A case packer for food halls stands on a welded frame. This is the upright at its rear right corner, and a clear guard door hangs on it. Heights are from the floor.

- Below: a foot plate, 38.1 × 63.5 mm, top face at 108 mm.
- Above: a sloped corner member of the same outline, leaning inward at 45°. The centrelines meet at 1,169 mm.
- Rails butt against its inner faces at 108–235, 797–835 and 860–949 mm.
- Door hinge: four M5 screws in the outer side face, at 327.5, 447.5, 647.5 and 767.5 mm, on a line 51.5 mm in from the frame's rear face. The inside can't be reached once the frame is joined.
- Loads: 2 kN down; a 4 kg door with its centre 380 mm from the hinge.
- Wiped daily with wet cloths.
- 25 a year.

The load is small: 2 kN on a 556 mm² section is 3.6 MPa. What counts is a flat face for the hinge, square joints and no rust. I saw the post from 38.1 × 63.5 × 3 mm 304 tube, which matches the foot plate and the sloped member.

The top is cut at 22.5°, half the 45° turn, so both tubes show the same outline at the weld. The outer face is therefore longer than the inner one.

The door's weight puts about 34 N on the end screws (15 N·m over 440 mm). Even so, 3 mm of wall is under four turns of M5 thread, and no nut can be held inside. Four 7.1 mm holes through the outer wall take rivet nuts, set from outside. They sit 12 mm from the tube's edge, clear of its rounded corner. A jig drills them before welding.

The part in FreeCAD (millimetres):

```python
"""Far door post. The origin is the middle of its centreline, 638.6 mm above the floor; +x points inward, the way the sloped member leans, and +y to the machine's front."""

import math

import FreeCAD as App
import Part
from FreeCAD import Vector

RIVET_NUT = {4: (6.1, 10, 4), 5: (7.1, 12, 5), 6: (9.1, 14, 6), 8: (11.1, 17, 7)}  # hole, length, start of the thread
TUBE, DEEP, SKIRT, TUBE_WALL, TUBE_CORNER = 38.1, 63.5, 127, 3, 5
HEIGHT, KNEE, MITRE = 1325, 148, 22.5
UNDERSIDE = 108
SKIRT_TOP = UNDERSIDE + SKIRT
SIDE_RAIL_Z = 860
MITRE_CUT = TUBE / 2 * math.tan(math.radians(MITRE))
POST_TOP = HEIGHT - KNEE - MITRE_CUT
POST_LENGTH = POST_TOP - UNDERSIDE
POST_MIDDLE_Z = (UNDERSIDE + POST_TOP) / 2
LEAF_HOLES = 13.5
LOWER_DOOR_MIDDLE_Z = (SKIRT_TOP + SIDE_RAIL_Z) / 2


def rounded_bar(wide, high, corner, z0, z1):
    """Bar along z, centred on the z axis, with its long edges rounded."""
    bar = Part.makeBox(wide, high, z1 - z0, Vector(-wide / 2, -high / 2, z0))
    long_edges = [e for e in bar.Edges if abs(e.BoundBox.ZLength - (z1 - z0)) < 0.01]
    return bar.makeFillet(corner, long_edges)


def hollow_section(wide, high, length, end=0):
    """Rectangular tube along z, with its top end mitred by end."""
    z0, z1 = -length / 2, length / 2 + wide
    tube = rounded_bar(wide, high, TUBE_CORNER, z0, z1).cut(
        rounded_bar(wide - 2 * TUBE_WALL, high - 2 * TUBE_WALL, TUBE_CORNER - TUBE_WALL, z0, z1)
    )
    rise = wide * math.tan(math.radians(end))
    waste = Part.Face(Part.makePolygon([
        Vector(-wide, -high, length / 2 - rise),
        Vector(wide, -high, length / 2 + rise),
        Vector(wide, -high, length / 2 + 2 * wide),
        Vector(-wide, -high, length / 2 + 2 * wide),
        Vector(-wide, -high, length / 2 - rise),
    ])).extrude(Vector(0, 2 * high, 0))
    return tube.cut(waste)


def hole(d, spot, depth=20):
    """A hole through thin work, along x and centred on its spot."""
    return Part.makeCylinder(d / 2, depth, spot - Vector(depth / 2, 0, 0), Vector(1, 0, 0))


post = hollow_section(TUBE, DEEP, POST_LENGTH, end=-MITRE)

# Holes for the rivet nuts of the lower door's hinge
leaf_y = DEEP / 2 + 1.5 - LEAF_HOLES
holes = [
    hole(RIVET_NUT[5][0], Vector(-TUBE / 2, leaf_y, LOWER_DOOR_MIDDLE_Z - POST_MIDDLE_Z + z), 12)
    for z in (-220, -100, 100, 220)
]

result = post.cut(holes)
Part.show(result)
```
